- Job: cover a servo motor's brake and hold the resolver that reads its shaft.
- Datum: shaft axis and the joint face on the end shield, rearward positive; X points to the connector.
- End shield: 71.54 mm centring ring, 2.5 mm high, with an O-ring at its foot; 2 mm dowel at (−37.6, 15.3) standing 4.5 mm proud; M4 heads, 7 mm across, at (±35.8, ±21.8), which stay reachable.
- Four M3 screws at (±20.8, ±35.6) run forward into the motor.
- Brake inside: 65 mm across from 9.8 to 23.4, then 54.6 mm to 26.6. Beside it a flat lead sleeve reaches radius 34.3, and the end shield's posts reach 35.3 at 2.5.
- Resolver: 37 mm pilot, 47.6 mm flange seated at 33; three M2.5 on a 42.5 mm circle at 90°, 210° and 330°. Six leads cross to it at 30°, radius 23.
- Cap: three M3 on a 63 mm circle at 60°, 180° and 300°, with a 50 × 1.5 O-ring inside them.
- Outside: 80 mm square at most. IP65. 6,000 a year.

The resolver has to run true to the shaft through a cover, so the centring bore and the 37 mm pilot are turned in a die casting of A380. At 6,000 a year the die replaces a lot of milling.

- The cast room tapers from 71.1 to 70.1 mm, which clears the posts and the lead sleeve and releases the core.
- Outside is an 80 mm cylinder with four flat ribs. Channels of 4 mm radius run along it to the M4 heads and leave 2.1 mm of wall at the centring bore.
- The two ribs that take the M3 screws would be thick lumps, so tapered cores 19 mm deep hollow them round the screws.
- The rear wall is 3.7 mm thick in the middle. The cap's screws need more thread, so three 9 mm bosses hang inside, over the brake's smaller rear step.
- An 8.5 mm slot, open to the pilot, lets the resolver's leads drop in sideways. It ends at radius 23.9, inside the O-ring groove.

The model, in CadQuery:

```python
"""Rear housing."""

import math
import cadquery as cq

FRAME = 80
RIB = 25.2
RIB_R = 2.5
RIB_DRAFT = 1  # on the flanks of the two side ribs
LEAD_IN = 0.3
BOSS_D, BOSS_DRAFT, ROOT_R = 7, 3, 1  # screw bosses and cast corners
COUNTERBORE_D = 6
TIE_X = 35.8
TIE_Y = 21.8
DOWEL_XY = (-37.6, 15.3)
DOWEL_D = 2
DOWEL_DEEP = 4.5
DOWEL_PLAY = 0.02
CENTRING_D = 71.6
CENTRING_L = 2.5
REAR_L, REAR_EDGE_R = 33, 1.2
CHANNEL_R, CHANNEL_LIP_R, CHANNEL_FOOT_R = 4, 1, 2
REAR_WALL, REAR_RIM_WALL, REAR_ROOM_D, REAR_ROOM_FOOT_D, CAP_BOSS_L = 3.7, 2.6, 71.1, 70.1, 9
REAR_SCREW_X, REAR_SCREW_Y, REAR_SCREW_SINK = 20.8, 35.6, 3.3  # four M3 from behind
RIB_CORE_D, RIB_CORE_END_D, RIB_CORE_L = 5, 4, 19  # cast holes round those screws, which core the ribs
LEAD_SLOT_W, LEAD_SLOT_TO, LEAD_SLOT_R = 8.5, 23.9, 1.8  # open to the resolver's pilot
CAP_GROOVE_D = 51.5
CAP_GROOVE_W = 2
CAP_GROOVE_DEEP = 1.15
CAP_PCD = 63
CAP_ANGLE = 60
RESOLVER_PILOT_D = 37
RESOLVER_PCD = 42.5
RESOLVER_ANGLE = 90
HARNESS_ANGLE = 30
PITCH = {2.5: 0.45, 3: 0.5, 4: 0.7, 5: 0.8}
CLEAR = {2.5: 2.9, 3: 3.4, 4: 4.5}
CAP_TAP = 6.4
DRILL_PAST = 2  # pitches of core hole beyond the thread
POINT = 140


def polar(radius, angle):
    return radius * math.cos(math.radians(angle)), radius * math.sin(math.radians(angle))


def circle_of(diameter, count, first=0):
    return [polar(diameter / 2, first + 360 * k / count) for k in range(count)]


def slope(degrees):
    return math.tan(math.radians(degrees))


REAR_SCREWS = [(sx * REAR_SCREW_X, sy * REAR_SCREW_Y) for sx, sy in ((1, 1), (-1, 1), (-1, -1), (1, -1))]
CAP_SCREWS = circle_of(CAP_PCD, 3, CAP_ANGLE)
RESOLVER_SCREWS = circle_of(RESOLVER_PCD, 3, RESOLVER_ANGLE)


def corners(body, *points):
    """The upright edges at these points and at their mirror images."""

    def at_corner(edge):
        c = edge.Center()
        return any(math.hypot(abs(c.x) - abs(x), abs(c.y) - abs(y)) < 0.01 for x, y in points)

    return body.edges("|Z").filter(at_corner)


def revolved(*points):
    """A solid turned about Z from its half section: (diameter, z)."""
    return (
        cq.Workplane("XZ")
        .polyline([(d / 2, z) for d, z in points])
        .close()
        .revolve(360, (0, 0, 0), (0, 1, 0))
    )


def drilled(d, deep, thread=0, thread_deep=0):
    """A blind hole along +Z that ends in the drill's point, with its thread at the major diameter."""
    mouth = [(thread, 0), (thread, thread_deep), (d, thread_deep)] if thread else [(d, 0)]
    return revolved((0, 0), *mouth, (d, deep), (0, deep + d / 2 / slope(POINT / 2)))


def tapped(d, deep):
    return drilled(d - PITCH[d], deep + DRILL_PAST * PITCH[d], d, deep)


def rear_outside():
    """The body of the rear housing, solid: a cylinder with four ribs, and channels for the screws' heads."""
    half = FRAME / 2
    flank = RIB + (half - math.sqrt(half**2 - RIB**2)) * slope(RIB_DRAFT)
    side_y = math.sqrt(half**2 - flank**2)
    lip, floor = TIE_Y - CHANNEL_R, TIE_X - CHANNEL_R
    foot_y = math.sqrt(half**2 - floor**2)
    body = (
        cq.Workplane("XY")
        .moveTo(half, -lip)
        .lineTo(half, lip)
        .lineTo(floor, lip)
        .lineTo(floor, foot_y)
        .threePointArc(polar(half, 45), (flank, side_y))
        .lineTo(RIB, half)
        .lineTo(-RIB, half)
        .lineTo(-flank, side_y)
        .threePointArc(polar(half, 135), (-floor, foot_y))
        .lineTo(-floor, lip)
        .lineTo(-half, lip)
        .lineTo(-half, -lip)
        .lineTo(-floor, -lip)
        .lineTo(-floor, -foot_y)
        .threePointArc(polar(half, 225), (-flank, -side_y))
        .lineTo(-RIB, -half)
        .lineTo(RIB, -half)
        .lineTo(flank, -side_y)
        .threePointArc(polar(half, 315), (floor, -foot_y))
        .lineTo(floor, -lip)
        .close()
        .extrude(REAR_L)
    )
    body = corners(body, (flank, side_y), (RIB, half)).fillet(RIB_R)
    body = corners(body, (floor, lip)).fillet(CHANNEL_R)
    body = corners(body, (half, lip)).fillet(CHANNEL_LIP_R)
    body = corners(body, (floor, foot_y)).fillet(CHANNEL_FOOT_R)
    return body.faces(">Z").edges().fillet(REAR_EDGE_R)


def rear_room():
    """The cast room of the brake, round the bosses of the cap's screws, and the coring of the ribs."""
    floor = REAR_L - REAR_WALL
    section = (
        cq.Sketch()
        .polygon([
            (0, 0),
            (REAR_ROOM_D / 2, 0),
            (REAR_ROOM_FOOT_D / 2, REAR_L - REAR_RIM_WALL),
            ((RESOLVER_PILOT_D + 1) / 2, floor),
            (0, floor),
            (0, 0),
        ])
        .vertices(">Y")
        .fillet(ROOT_R)
    )
    room = cq.Workplane("XZ").placeSketch(section).revolve(360, (0, 0, 0), (0, 1, 0))
    bosses = (
        cq.Workplane("XY", origin=(0, 0, REAR_L - CAP_BOSS_L))
        .polarArray(CAP_PCD / 2 + 3, CAP_ANGLE, 360, 3)
        .slot2D(6 + BOSS_D - 0.5, BOSS_D - 0.5)
        .extrude(CAP_BOSS_L, taper=-BOSS_DRAFT)
    )
    room = room.cut(bosses)
    core = revolved((0, 0), (RIB_CORE_D, 0), (RIB_CORE_END_D, RIB_CORE_L), (0, RIB_CORE_L))
    for x, y in REAR_SCREWS:
        room = room.union(core.translate((x, y, 0)))
    return room


def lead_slot():
    deep = REAR_WALL + 1
    return (
        cq.Workplane("XY", origin=(LEAD_SLOT_TO - LEAD_SLOT_W / 2 - 1, 0, REAR_L - deep))
        .rect(LEAD_SLOT_W + 2, LEAD_SLOT_W)
        .extrude(deep)
        .edges("|Z")
        .fillet(LEAD_SLOT_R)
        .rotate((0, 0, 0), (0, 0, 1), HARNESS_ANGLE)
    )


bore = CENTRING_L + 0.5
housing = rear_outside().cut(rear_room())

# Centring bore and resolver pilot
housing = housing.cut(
    revolved(
        (0, 0),
        (CENTRING_D + 2 * LEAD_IN, 0),
        (CENTRING_D, LEAD_IN),
        (CENTRING_D, bore),
        (RESOLVER_PILOT_D, bore),
        (RESOLVER_PILOT_D, REAR_L - LEAD_IN),
        (RESOLVER_PILOT_D + 2 * LEAD_IN, REAR_L),
        (0, REAR_L),
    )
)
housing = housing.cut(drilled(DOWEL_D + DOWEL_PLAY, DOWEL_DEEP + 0.5).translate((*DOWEL_XY, 0)))

# Rear face: its own screws, cap screws, O-ring groove, resolver screws and lead slot
rear = cq.Workplane("XY", origin=(0, 0, REAR_L))
housing = (
    housing.copyWorkplane(rear)
    .pushPoints(REAR_SCREWS)
    .cboreHole(CLEAR[3], COUNTERBORE_D, REAR_SCREW_SINK)
)
cap_hole = tapped(3, CAP_TAP).rotate((0, 0, 0), (1, 0, 0), 180)
for x, y in CAP_SCREWS:
    housing = housing.cut(cap_hole.translate((x, y, REAR_L)))
housing = (
    housing.copyWorkplane(rear)
    .circle((CAP_GROOVE_D + CAP_GROOVE_W) / 2)
    .circle((CAP_GROOVE_D - CAP_GROOVE_W) / 2)
    .cutBlind(-CAP_GROOVE_DEEP)
)
housing = (
    housing.copyWorkplane(rear)
    .pushPoints(RESOLVER_SCREWS)
    .circle(2.5 / 2)
    .cutBlind(-REAR_WALL - 1)
)
housing = housing.cut(lead_slot())

result = housing
```
